A reclining back turns on a cross tube low behind the seat. One plate on each side joins that tube to the back's frame. Design that plate; 400 are needed a year.

Measured from the tube's axis, with the back upright:
- The tube is 42 mm in outside diameter and passes through the plate, welded.
- A flat foot of the frame, 6 mm thick, butts against the plate's outer face. It lies 78 to 84 mm ahead of the axis and runs from 94 to 217 mm above it; welded.
- Fixed covers stand 214 mm from the chair's middle, and 25 mm must stay free for fingers.
- The recline drive can put 1,080 N m into the tube, shared by two plates.
- Nothing may stand ahead of the foot.

Each plate passes 540 N m from a round tube into a straight weld 123 mm long. That load lies in the plate's own plane, so a flat laser-cut plate is enough.

The outline is a string drawn round a 76 mm boss and the two ends of the foot. The boss leaves 17 mm of steel round the 42.4 mm hole. The front edge runs flush with the foot's front face, and the plate meets the foot over its whole length.

The narrowest section lies at the foot's lower end and is about 70 mm wide. At 6 mm thick it has a modulus of 4,840 mm³, so the stress is at most 112 MPa. In S355 that is a factor of three, which leaves something for uneven sharing between the two sides.

The outer face goes 189 mm from the middle, which keeps the 25 mm. The plate is flat and has one through hole, so the same piece serves left and right.

The model, in FreeCAD:

```python
"""Hinge plate. With the back upright, x points up and y ahead; the tube's axis lies along z at x = -259, y = -114."""

import math
import FreeCAD as App
import Part
from FreeCAD import Vector

PLATE = 6
PIVOT_TUBE_D = 42
BACK_PIVOT = (-259, -114)
BACK_RAIL = (30, 40, 1.6)
HINGE_FOOT_U = (-165, -42)
Z = Vector(0, 0, 1)


def around(circles):
    """The face inside a string laid anticlockwise round circles (a, b, radius); a negative radius is a hollow."""
    rings = [(Vector(a, b, 0), r) for a, b, r in circles]
    runs = []
    for (c0, r0), (c1, r1) in zip(rings, rings[1:] + rings[:1]):
        length = (c1 - c0).Length
        way, lean = (c1 - c0) * (1 / length), (r0 - r1) / length
        out = way * lean + Vector(way.y, -way.x, 0) * math.sqrt(1 - lean**2)
        runs.append((c0 + out * r0, c1 + out * r1))
    edges = []
    for (a, b), (c, _) in zip(runs, runs[1:] + runs[:1]):
        edges.append(Part.LineSegment(a, b).toShape())
        gap = (c - b).Length
        if gap > 1e-6:
            # the arc's middle is seen from b halfway between the tangent and the chord
            chord = (c - b) * (1 / gap)
            aim = (b - a) * (1 / (b - a).Length) + chord
            middle = b + aim * (gap / 2 / aim.dot(chord))
            edges.append(Part.Arc(b, middle, c).toShape())
    return Part.Face(Part.Wire(edges))


def pierce(shape, d, points):
    """Holes along z, right through."""
    for a, b in points:
        shape = shape.cut(Part.makeCylinder(d / 2, 2000, Vector(a, b, -1000)))
    return shape


def flat_plate(face, thickness, holes=None):
    """A laser-cut plate; holes maps a diameter to its places."""
    plate = face.extrude(Z * thickness)
    for d, points in (holes or {}).items():
        plate = pierce(plate, d, points)
    return plate


(low, high), depth = HINGE_FOOT_U, -BACK_RAIL[0]
edge = [(*BACK_PIVOT, 38), (high - 8, depth - 10, 8), (high, depth, 0), (low, depth, 0)]

result = flat_plate(around(edge), PLATE, {PIVOT_TUBE_D + 0.4: [BACK_PIVOT]})
Part.show(result)
```
